- Closes the inboard end of a wheel hub with a motor inside, and carries the hub's inner bearing. It turns with the wheel.
- Datum: the hub's open end; inboard is positive.
- Hub: 95 mm bore, 112 mm outside, five M3 threads evenly on a 51.75 mm radius.
- Bearing 17 x 30 x 7, from -0.5 to 6.5. Its outer ring turns.
- A sheet plate, 2.66 mm thick with a 92 mm hole, must be centred and seated at 3 mm. The same five screws hold it.
- Standing still: a 20 mm axle collar, a 37 mm flange whose face is at 9.5, and motor parts inside, up to -2.7 within 44 mm of the axis and up to -0.5 within 13 mm.
- Load on the bearing: 318 N across, 105 N along the axle, outward.
- Indoor dust, IP22. 400 a year.

The bearing must be concentric with the hub, so one turned piece of 6061-T6 does both jobs: its spigot and the bearing's seat are cut in the same set-up.

The spigot is 94.94 mm across and 2.5 mm long, in the hub's 95 mm bore. A 3 mm flange lies between hub and sheet plate, with five 3.4 mm holes for the shared screws. On its other side a 91.8 mm step, 2.5 mm high, centres the plate and stays just below its surface.

The seat is 29.99 mm, a tight fit, because a turning outer ring would creep in a loose one. Inboard of it a 2 mm lip with a 26 mm hole carries the 105 N thrust and covers the ring. The lip's boss ends at 8.5 mm, 1 mm short of the still flange, which keeps coarse dirt out. The web between is 6 mm thick.

The part in OpenSCAD (millimetres):

```openscad
// Hub cover.
//
// z runs outward along the axle from the middle of the wheel: the hub's open end, the brief's datum, is at z = -20, and inboard is negative.

$fn = 192;
eps = 0.1;

CLEAR_3 = 3.4;  // clearance holes
LEAD_IN = 0.5;
ROLLERS = 15;
PLATE_Z = 23;
PLATE_BORE = 92;
HUB_D = 112;
HUB_BORE = 95;
HUB_MOUTH = -20;
HUB_PILOT_D = PLATE_BORE - 0.2;
HUB_BOLT_R = 51.75;
HUB_BOLTS = floor(ROLLERS / 3);  // one screw to every three of the wheel's rollers
INNER_BEARING = [17, 30, 7];
SEAT_TIGHT = 0.01;  // the outer rings turn, so their seats are N7
INNER_BEARING_Z = -26.5;
COVER_FACE = -25.5;
COVER_BOSS_D = 42;
COVER_BOSS_Z = -28.5;
COVER_LIP_D = 26;
COVER_SPIGOT_Z = -17.5;

// A solid of revolution about z from points [diameter, z].
module turned(profile) {
    rotate_extrude()
        polygon([for (p = profile) [p[0] / 2, p[1]]]);
}

module hub_bolts() {
    for (k = [0 : HUB_BOLTS - 1])
        rotate([0, 0, 360 / HUB_BOLTS * (k + 0.5)])
            translate([HUB_BOLT_R, 0, 0])
                children();
}

c = LEAD_IN;
seat = INNER_BEARING[1] - SEAT_TIGHT;
width = INNER_BEARING[2];
spigot = HUB_BORE - 0.06;
seat_floor = INNER_BEARING_Z + width;

outside = [
    [COVER_BOSS_D - 4, COVER_BOSS_Z],
    [COVER_BOSS_D + 2, COVER_FACE],
    [HUB_PILOT_D - 1.2, COVER_FACE],
    [HUB_PILOT_D, COVER_FACE + 0.6],
    [HUB_PILOT_D, -PLATE_Z],
    [HUB_D, -PLATE_Z],
    [HUB_D, HUB_MOUTH],
    [spigot, HUB_MOUTH],
    [spigot, COVER_SPIGOT_Z - c],
    [spigot - 2 * c, COVER_SPIGOT_Z]
];
inside = [
    [HUB_BORE - 5, COVER_SPIGOT_Z],
    [HUB_BORE - 5, seat_floor],
    [seat + 2 * c, seat_floor],
    [seat, seat_floor - c],
    [seat, INNER_BEARING_Z],
    [COVER_LIP_D, INNER_BEARING_Z],
    [COVER_LIP_D, COVER_BOSS_Z]
];

difference() {
    turned(concat(outside, inside));
    hub_bolts()
        translate([0, 0, -PLATE_Z - eps])
            cylinder(d = CLEAR_3, h = HUB_MOUTH + PLATE_Z + 2 * eps);
}
```
